Under a mains circuit board, solder pins end 5.1 mm above an earthed steel floor, and in front of it a bay at x 57 to 195 mm can be open while power is on; this part keeps the pins off the floor and a 30 N test finger (12 mm thick, 80 mm long) off the mains. With x from the case's middle and y from its face, the board covers x ±198, y 72 to 198, and another ends at y 69. Standoffs of 4.2 mm rise 6.8 mm from the floor at ±65/78, ±191/78, ±80/165, ±35/176, ±118/192 and ±191/192. The side walls are at x ±214.7; their top flanges, 40.1 mm above the floor, leave 401.8 mm open for fitting. A flat 14-wire lead crosses at x 30, near the top. No solder pin lies beyond x ±183. Yearly: 4,000.

One sheet can do both jobs: lie under the board and fold up as a guard in the 3 mm between the boards. Flame-retardant polycarbonate of 1.5 mm is cut on a steel-rule die and folded hot. Above the sheet 3.6 mm of air remains to the pins.

The guard is 40 mm high. It starts at x −25, 82 mm beyond the bay, out of the finger's reach, and ends at 207, leaving 7.7 mm to the wall, less than the finger's thickness.

To get there, the 398 mm sheet goes down between the flanges and slides 12 mm to the right, held 7 mm up to clear the standoffs. A step 7.5 mm deep in the guard's top corner lets it pass under the flange. Ten standoffs then locate the sheet in 5.5 mm holes; its left edge stops short of the other two. A notch of 32 × 5 mm passes the lead.

The part in OpenSCAD (millimetres):

```openscad
// Insulator.

$fn = 96;

LABEL_R = 3;
POWER_HOLES = [for (s = [-1, 1], p = [[65, 78], [191, 78], [80, 165], [35, 176], [118, 192], [191, 192]]) [s * p[0], p[1]]];
INSULATOR = [398, 126, 1.5];
INSULATOR_AT = [12, 135.5];  // off centre: it slides in under the right top flange
INSULATOR_HOLE = 5.5;
INSULATOR_HOLES = [for (p = POWER_HOLES) if (p[0] > INSULATOR_AT[0] - INSULATOR[0] / 2) p];
GUARD_X = [-25, 207];  // a stiff flap of the insulator keeps fingers in the empty bay off the mains
GUARD_H = 40;
GUARD_R = 1.5;
GUARD_NOTCH = [32, 5];  // in its top edge, wide and deep: for the link lead
GUARD_STEP = [7, 7.5];  // and under the flange
LINKS = [[30, 84], [30, 62]];  // on the power and the control board

depth = INSULATOR[1];
t = INSULATOR[2];
bend = GUARD_R + t;
face = INSULATOR_AT[1] - depth / 2 - bend;
eps = 0.01;

module rounded_rectangle(size, radius) {
    offset(r = radius)
        square([size[0] - 2 * radius, size[1] - 2 * radius], center = true);
}

module flat_piece(size, thickness, radius, centre = [0, 0], holes = [], hole = 3.2) {
    linear_extrude(thickness)
        difference() {
            translate(centre) rounded_rectangle(size, radius);
            for (p = holes) translate(p) circle(d = hole);
        }
}

// the flap's section, with its bend; it runs eps into the sheet
module guard_profile() {
    intersection() {
        translate([GUARD_H, GUARD_H])
            difference() {
                rounded_rectangle([2 * GUARD_H, 2 * GUARD_H], bend);
                rounded_rectangle([2 * (GUARD_H - t), 2 * (GUARD_H - t)], GUARD_R);
            }
        square([bend + eps, GUARD_H]);
    }
}

module guard() {
    difference() {
        translate([GUARD_X[0], face, 0])
            rotate([90, 0, 90])
                linear_extrude(GUARD_X[1] - GUARD_X[0])
                    guard_profile();
        translate([0, face + t + eps, 0])
            rotate([90, 0, 0])
                linear_extrude(t + 2 * eps) {
                    translate([LINKS[0][0], GUARD_H])
                        rounded_rectangle([GUARD_NOTCH[0], 2 * GUARD_NOTCH[1]], LABEL_R);
                    translate([GUARD_X[1], GUARD_H])
                        rounded_rectangle([2 * GUARD_STEP[0], 2 * GUARD_STEP[1]], LABEL_R);
                }
    }
}

union() {
    flat_piece([INSULATOR[0], depth], t, LABEL_R, INSULATOR_AT, INSULATOR_HOLES, INSULATOR_HOLE);
    guard();
}
```
